Two of these hold the end-of-travel sensors on an actuator's guard tube, and dealers slide them to set the stroke. The tube is 41 mm across, with raised bands 28 mm wide on top and bottom that measure 42.5 mm over both, and is free for 199 mm ahead of the gear housing's face. Inside, a ring magnet's middle travels from 23 to 173 mm ahead of that face. The potted sensor, 6 x 16 mm with its lead toward the housing, opens within 5 mm of the magnet's middle, and each must be able to trip 2 mm before its end of travel. Everything has to stay within 40 mm of the tube's axis. The same part should serve at both ends: 6,000 a year.

A slit ring that one M3 screw closes can be set anywhere along the tube with one key. Its inside follows the raised bands, so it cannot turn and the sensor stays at the same distance from the magnet.

The sensor's seat runs 31.7 mm into the 34 mm long body. In the front clamp the sensor is potted at the bottom of the seat, in the rear one flush with its mouth. That shift lets one moulding reach both trip points: with its sensor at the bottom, the rear clamp would hit the housing first.

Glass-filled nylon flexes enough for the screw to draw the 3 mm slit together until the ring grips. The mould parts at mid-length with 0.75° of draft each way, so the clamp grips at its middle. A channel 5.7 mm high, open to the rear, takes the nut and keeps it from turning; a slide forms the screw's hole.

CAD program (CadQuery, mm):

```python
"""Switch clamp. z = 0 is its middle, where the mould parts."""

import math
import cadquery as cq

GUARD_D = 41
BAND_D, BAND_WIDE = 42.5, 28  # raised bands on top and bottom
CLAMP_L = 34
CLAMP_R, CLAMP_FOOT_R, CLAMP_SIDE, CLAMP_CORNER, CLAMP_DRAFT = 24, 33.7, 14, 1.5, 0.75
SLIT_Y, SLIT_W, LUG_T, CLAMP_WALL, CLAMP_EDGE, CLAMP_POCKET_CORNER = 6, 3, 3.7, 2.3, 0.6, 1.2
CLAMP_SCREW_Z, CLAMP_HOLE, NUT_SLOT_W, NUT_SLOT_H, NUT_SLOT_FLOOR = -27.4, 3.4, 4, 5.7, -3.3
REED_AT = (-5.5, -27)
REED_D = 6
REED_DRAFT = 0.5


def tan(degrees):
    return math.tan(math.radians(degrees))


def acos(ratio):
    return math.degrees(math.acos(ratio))


def polar(radius, degrees, centre=(0, 0)):
    a = math.radians(degrees)
    return (centre[0] + radius * math.cos(a), centre[1] + radius * math.sin(a))


def cone(d0, d1, z0, z1, at=(0, 0)):
    return cq.Workplane(obj=cq.Solid.makeCone(d0 / 2, d1 / 2, z1 - z0, cq.Vector(at[0], at[1], z0)))


def wedge(x0, x1, grow, both=False):
    """A block below the x axis whose two sides move out by grow on the way up to the clamp's end."""
    top = CLAMP_L / 2
    points = [(x0, 0), (x1, 0), (x1 + grow, top), (x0 - grow, top)]
    return cq.Workplane("XZ").polyline(points).close().extrude(2 * CLAMP_R, both=both)


def clamp_outline(z, inset=0.0):
    """The ring and the switch's body, which ends inside the slit."""
    r, foot, corner = CLAMP_R - inset, CLAMP_FOOT_R - inset, CLAMP_CORNER - inset
    side, slit = 180 + CLAMP_SIDE, 285
    corner_r = CLAMP_FOOT_R - CLAMP_CORNER
    corner_angle = side + acos((CLAMP_R - CLAMP_CORNER) / corner_r)
    centre = polar(corner_r, corner_angle)
    return (
        cq.Workplane("XY", origin=(0, 0, z))
        .moveTo(*polar(r, slit))
        .threePointArc(polar(r, (slit - 360 + side) / 2), polar(r, side))
        .lineTo(*polar(corner, side, centre))
        .tangentArcPoint(polar(foot, corner_angle), relative=False)
        .tangentArcPoint(polar(foot, slit), relative=False)
        .close()
        .val()
    )


def pocket_outline(z, inset=0.0):
    """The pocket in the corner, between the ring, the side and the foot."""
    r = CLAMP_POCKET_CORNER - inset
    side = 180 + CLAMP_SIDE
    # the centres of the four rounded corners
    inner = GUARD_D / 2 + CLAMP_WALL + CLAMP_POCKET_CORNER
    outer = CLAMP_FOOT_R - CLAMP_WALL - CLAMP_POCKET_CORNER
    from_side = CLAMP_R - CLAMP_WALL - CLAMP_POCKET_CORNER
    from_middle = -(REED_AT[0] - REED_D / 2 - 1.8) + CLAMP_POCKET_CORNER
    a, b = side + acos(from_side / inner), side + acos(from_side / outer)
    c, d = 180 + acos(from_middle / outer), 180 + acos(from_middle / inner)
    start = polar(r, side, polar(inner, a))
    return (
        cq.Workplane("XY", origin=(0, 0, z))
        .moveTo(*start)
        .lineTo(*polar(r, side, polar(outer, b)))
        .tangentArcPoint(polar(outer + r, b), relative=False)
        .tangentArcPoint(polar(outer + r, c), relative=False)
        .tangentArcPoint(polar(r, 0, polar(outer, c)), relative=False)
        .lineTo(*polar(r, 0, polar(inner, d)))
        .tangentArcPoint(polar(inner - r, d), relative=False)
        .tangentArcPoint(polar(inner - r, a), relative=False)
        .tangentArcPoint(start, relative=False)
        .close()
        .val()
    )


def clamp_half():
    """A C that follows the guard tube, with the switch's body on one side of the slit and a lug on the other."""
    top = CLAMP_L / 2
    draft = top * tan(CLAMP_DRAFT)
    body = cq.Workplane(obj=cq.Solid.makeLoft([clamp_outline(0), clamp_outline(top, draft)], True))
    lug = wedge(SLIT_Y + SLIT_W - 0.1, SLIT_Y + SLIT_W + LUG_T, -draft).intersect(
        cone(2 * CLAMP_FOOT_R, 2 * (CLAMP_FOOT_R - draft), 0, top)
    )
    bands = cone(BAND_D, BAND_D + 2 * draft, 0, top).intersect(
        wedge(-BAND_WIDE / 2, BAND_WIDE / 2, draft, both=True)
    )
    return (
        body.union(lug)
        .cut(cone(GUARD_D, GUARD_D + 2 * draft, 0, top))
        .cut(bands)
        .cut(wedge(SLIT_Y, SLIT_Y + SLIT_W, draft))
    )


def on_outer_edge(edge):
    middle = edge.positionAt(0.5)
    return middle.x < SLIT_Y - 1 and math.hypot(middle.x, middle.y) > BAND_D / 2 + 1


clamp = (
    clamp_half()
    .faces(">Z")
    .edges()
    .filter(on_outer_edge)
    .fillet(CLAMP_EDGE)
    .mirror("XY", union=True)
)

# Open to the rear: the nut's channel, the reed sensor's seat and a pocket in the corner.
rear, slot_y = CLAMP_L / 2, SLIT_Y - CLAMP_WALL - NUT_SLOT_W / 2
deep = CLAMP_WALL - rear

corner_pocket = cq.Solid.makeLoft(
    [pocket_outline(deep, (rear - deep) * tan(CLAMP_DRAFT)), pocket_outline(rear)], True
)
clamp = clamp.cut(cq.Workplane(obj=corner_pocket))

for wide, high, floor in ((NUT_SLOT_W, NUT_SLOT_H, NUT_SLOT_FLOOR), (NUT_SLOT_W - 0.5, NUT_SLOT_H - 1.4, deep)):
    widen = 2 * (rear - floor) * tan(CLAMP_DRAFT)
    slot = (
        cq.Workplane("XY", origin=(slot_y, CLAMP_SCREW_Z, floor))
        .rect(wide, high)
        .workplane(offset=rear - floor)
        .rect(wide + widen, high + widen)
        .loft(ruled=True)
    )
    clamp = clamp.cut(slot)

clamp = clamp.cut(
    cone(REED_D + 0.1, REED_D + 0.1 + 2 * (CLAMP_L - CLAMP_WALL) * tan(REED_DRAFT), deep, rear, REED_AT)
)

screw_hole = (
    cq.Workplane("YZ", origin=(SLIT_Y + SLIT_W + LUG_T, CLAMP_SCREW_Z, 0))
    .circle(CLAMP_HOLE / 2)
    .extrude(LUG_T + SLIT_W + CLAMP_WALL + 0.5, both=True)
)

result = clamp.cut(screw_hole)
```
